- A toy quadcopter holds its height by a small air-pressure sensor on its circuit board. Gusts from the rotors upset it, so a block of open-cell foam, 6 x 5.6 x 2 mm, must sit over it.
- This part carries that block and fixes it to the board.
- Datum: the sensor's centre, on the board's top face.
- Keep-out: 2.5 x 2.0 mm about the datum, for the sensor and its solder. No adhesive may reach the sensor's port.
- The sensor stands about 1 mm high; the block must not press on it.
- Load: only the block's own weight, in falls and vibration.
- 200,000 a year, placed by hand.

The block needs glue to stay on, yet glue over the port would blind the sensor. A frame of double-sided foam tape solves both: it sticks to the board below and the block above, and leaves the middle open.

The window is 3.0 x 2.6 mm, which clears the keep-out by 0.25 to 0.3 mm a side. The outside matches the block at 6 x 5.6 mm, which gives a band 1.5 mm wide on all four sides for the adhesive. At 1.5 mm thick, the tape holds the block about 0.5 mm above the sensor, so air reaches the port through the open cells.

A steel-rule die cuts outline and window from the tape. Corners inside and out have 0.6 mm radii.

The part in CadQuery (millimetres):

```python
"""Sensor collar. Double-sided foam tape round the pressure sensor, so that no glue lies over its port."""

import cadquery as cq

FOAM_R = 0.6
BARO_FOAM = (6, 5.6, 2)
BARO_WINDOW = (3, 2.6)
COLLAR_T = 1.5


def foam_pad(width, length, thick):
    return cq.Workplane("XY").rect(width, length).extrude(thick).edges("|Z").fillet(FOAM_R)


collar = foam_pad(*BARO_FOAM[:2], COLLAR_T).cut(foam_pad(*BARO_WINDOW, COLLAR_T))

result = collar
```
